This is the swinging half of a spring-driven hinge that opens a solar panel by 180 degrees, once, in vacuum. Take the pin's axis as datum: the panel's end face lies 35 mm to one side, in a notch 122 mm wide, with two M6 threads 40.5 mm below the axis and 48 mm either way along it; the fixed half has eyes from 17 to 29 mm on both sides of the middle, and a flat stop face 25 mm beyond the axis. The 9.93 mm pin must turn with this part, and has a flat for that at one end, 4 mm from its axis and starting 30 mm from the middle. A sprung rod of 6.9 mm, parallel to the pin and 58 mm below it, stands out to 34.2 mm from the middle, toward the pin's other end; the part has to push it back while closing on the stop and then let it drop in. A 2 mm spring leg, 15.6 mm from the middle toward the rod's tip and 7 mm below the axis, pushes it open. Arrival brings up to 25 N m. Eight a year.

Two lugs straddle the fixed eyes with 0.2 mm to spare on each side, and a 10 mm plate carries them on the panel. Below the pin each lug runs on as a toe that meets the stop face between 45 and 78 mm under the axis. At a mean lever of 61 mm, 25 N m is about 400 N over two toes. The lock's ramp narrows one toe's face to 2.4 mm, and even there half the load makes less than 3 MPa.

The rod's tip reaches 5 mm into the lug's path. A 20 degree ramp, 5.6 mm deep at the toe's front edge, therefore catches all of it and pushes it back, until it drops into a 7.4 mm hole. An M4 thread in one lug takes a set screw that locks the pin.

It is milled from 6061 block, as eight pieces pay for no die. Hard anodising and a dry film keep the ramp from galling in vacuum.

The model, in build123d:

```python
"""Moving leaf. Its toes stop on the fixed leaf when the wing is open. The horns that a lug can have are for another leaf, and are left off here."""

import math
from collections import namedtuple
from build123d import *

CLEAR = {3: 3.4, 4: 4.5, 5: 5.5, 6: 6.6}
PITCH = {3: 0.5, 4: 0.7, 5: 0.8, 6: 1, 16: 2}
PANEL_T = 75
RISE = 3  # axis above the panel's face
LEAF_W, LEAF_H, LEAF_FRONT, LEAF_BACK, LEAF_SCREW_X = 120, PANEL_T + RISE, 25, 35, 48
LEAF_SCREW_Z = -RISE - PANEL_T / 2
KNUCKLE_R, KNUCKLE_FOOT, LEAF_FILLET, TOE_Z, HORN_H, HORN_W = 13, 20, 8, -45, 35, 10
MOVING_LUG = (29.2, 37.2)
RAMP, RAMP_ANGLE, RAMP_TOP = 5.6, 20, TOE_Z + 3  # lead-in that takes the lock rod's tip and pushes it all the way back
RAMP_DEPTH = RAMP / math.tan(math.radians(RAMP_ANGLE))
PIN_D = 10
PIN_FLAT = 4
SET_SCREW_ANGLE = 55
DAMPER_SCREW = (50, -26)
WIRE = 2
COIL_R = 7
COILS = 15
COIL_PITCH = 2.08
COIL_L = COILS * COIL_PITCH
LOCK_Z = -58
LOCK_D = 7
UP, DOWN = Vector(0, 0, 1), Vector(0, 0, -1)
X = Vector(1, 0, 0)
Y = Vector(0, 1, 0)
Holes = namedtuple("Holes", "at along d depth kind blind", defaults=("drilled", False))


def drill(*sets):
    for holes in sets:
        if holes.at:
            with Locations(*[Plane(at, z_dir=-Vector(holes.along)) for at in holes.at]):
                Hole(holes.d / 2, holes.depth)
                if holes.blind and holes.kind == "tapped":
                    Hole((holes.d - PITCH[holes.d]) / 2, holes.depth + 3 * PITCH[holes.d])


def flat(points, plane=Plane.XY):
    """A sketch of that polygon."""
    area = sum(a[0] * b[1] - a[1] * b[0] for a, b in zip(points, [*points[1:], points[0]]))
    with BuildSketch(plane) as sketch:
        Polygon(*(points if area > 0 else points[::-1]), align=None)
    return sketch.sketch


def lug_outline(side, toe, horn=False):
    """A lug seen along the pin. Its leaf's base lies at that side; toe is how far its lower front edge reaches past the axis."""
    with BuildSketch() as lug:
        front = [(-toe, TOE_Z)] if toe > KNUCKLE_R else []
        touch = lambda p, way: (Vector(*p).normalized() * KNUCKLE_R).rotate(Axis.Z, way * math.degrees(math.acos(KNUCKLE_R / math.hypot(*p))))
        a, b = touch((-toe, TOE_Z), -1), touch((KNUCKLE_FOOT, 0), 1)
        top = [(0, 0), (0, HORN_H), (HORN_W, HORN_H)] if horn else [(b.X, b.Y)]
        Circle(KNUCKLE_R)
        add(flat([(LEAF_BACK, 0), (LEAF_BACK, -LEAF_H), (-toe, -LEAF_H), *front, (a.X, a.Y), *top, (KNUCKLE_FOOT, 0)]))
        for corner in [(KNUCKLE_FOOT, 0), *[(0, KNUCKLE_R)] * horn]:
            fillet(lug.vertices().sort_by_distance(corner)[0], LEAF_FILLET if corner[1] or not horn else LEAF_FILLET - 1.5)
    return lug.sketch if side > 0 else mirror(lug.sketch, Plane.YZ)


def leaf_holes(side):
    """Screw holes, the hole for the spring's leg and the fixed leaf's thread for a damper, from the back."""
    return [Holes([(k * LEAF_SCREW_X, side * LEAF_BACK, LEAF_SCREW_Z) for k in (-1, 1)], Y * -side, CLEAR[6], LEAF_BACK - LEAF_FRONT),
            Holes([(side * COIL_L / 2, side * LEAF_BACK, -COIL_R)], Y * -side, WIRE + 0.5, LEAF_BACK - LEAF_FRONT),
            *[Holes([(DAMPER_SCREW[0], -LEAF_BACK, DAMPER_SCREW[1])], Y, 4, LEAF_BACK - LEAF_FRONT, "tapped")] * (side < 0)]


def leaf(side, lugs, outline, bores):
    with BuildPart() as body:
        with Locations((0, side * (LEAF_FRONT + LEAF_BACK) / 2, -LEAF_H / 2)):
            Box(LEAF_W, LEAF_BACK - LEAF_FRONT, LEAF_H)
        for x in (lugs[0], -lugs[1]):
            extrude(Plane.YZ.offset(x) * outline, lugs[1] - lugs[0], dir=X)
        drill(*leaf_holes(side), *bores)
    return body.part


MOVING_BORES = [Holes([(MOVING_LUG[1], 0, 0)], -X, PIN_D, 2 * MOVING_LUG[1], "reamed"), Holes([(MOVING_LUG[1], 0, LOCK_Z)], -X, LOCK_D + 0.4, MOVING_LUG[1])]


def set_screw_thread(lugs):
    out = UP.rotate(Axis.X, SET_SCREW_ANGLE)
    return Holes([tuple(out * KNUCKLE_R - X * sum(lugs) / 2)], -out, 4, KNUCKLE_R - PIN_FLAT + 1, "tapped")


horn = False

ramp = [(MOVING_LUG[0], -LEAF_FRONT), (MOVING_LUG[0] + RAMP, -LEAF_FRONT), (MOVING_LUG[0], RAMP_DEPTH - LEAF_FRONT)]
outline = lug_outline(1, LEAF_FRONT, horn)
with BuildPart() as moving:
    add(leaf(1, MOVING_LUG, outline, [*MOVING_BORES, set_screw_thread(MOVING_LUG)]))
    extrude(flat(ramp, Plane.XY.offset(RAMP_TOP)), LEAF_H, dir=DOWN, mode=Mode.SUBTRACT)

result = moving.part
```
